Two ball bearings hold the screw of an electric actuator, and this piece keeps them in their seat when the rod pushes. The datum is the bearings' exposed face: outer ring 28 mm across with its flat land from 23 to 27 mm, inner ring 17 mm. The housing floor round them lies 0.1 to 0.8 mm below the datum, in a pocket 50 mm wide, with four M4 threads on a 36 mm circle. A 19 mm pulley nose turns through the middle, and the pulley's 47 mm flange turns 4.5 mm above the datum. Thrust peaks at 980 N and reaches 2.2 kN in a stall. The shop builds 400 a year.

Only 4.5 mm separates the bearing from a turning flange, so the piece is a flat steel ring 3.5 mm thick, which leaves 1 mm. Its four screws are countersunk, because any head above the face would hit the flange. In a stall each screw takes 2,200 / 4 = 550 N.

Round the 24 mm bore it bears on the outer 1.5 mm of the outer ring's land, and the bore keeps 2.5 mm clear of the pulley's nose. The 48 mm outside leaves 1 mm to each pocket wall. The underside is plain: since the bearings always stand proud of the floor, the ring presses on them alone and needs no step.

It is turned from free-cutting bar, drilled in a jig and blackened.

CAD program (OpenSCAD, mm):

```openscad
// Bearing retainer.

$fn = 192;

SMALL_EDGE = 0.3;
CLEAR = 4.5;  // M4
COUNTERSINK_D = 8.96;
LIP_BORE = 24;
RETAINER_D = 48;
RETAINER_T = 3.5;
RETAINER_PCD = 36;
eps = 0.01;

module ring_of(pcd, count = 4) {
    for (k = [0 : count - 1])
        rotate([0, 0, 360 * k / count])
            translate([pcd / 2, 0, 0])
                children();
}

// A through hole with a 90 degree countersink, its top face at z = 0.
module countersunk_hole(d, head_d, depth) {
    sink = (head_d - d) / 2;
    translate([0, 0, -depth - eps])
        cylinder(d = d, h = depth + 2 * eps);
    translate([0, 0, -sink])
        cylinder(r1 = d / 2, r2 = head_d / 2 + eps, h = sink + eps);
}

module retainer_blank() {
    r = RETAINER_D / 2;
    rotate_extrude()
        polygon([
            [LIP_BORE / 2, 0],
            [r - SMALL_EDGE, 0],
            [r, SMALL_EDGE],
            [r, RETAINER_T - SMALL_EDGE],
            [r - SMALL_EDGE, RETAINER_T],
            [LIP_BORE / 2, RETAINER_T]
        ]);
}

module retainer() {
    difference() {
        retainer_blank();
        // the heads lie flush under the pulley's flange
        translate([0, 0, RETAINER_T])
            ring_of(RETAINER_PCD)
                countersunk_hole(CLEAR, COUNTERSINK_D, RETAINER_T);
    }
}

retainer();
```
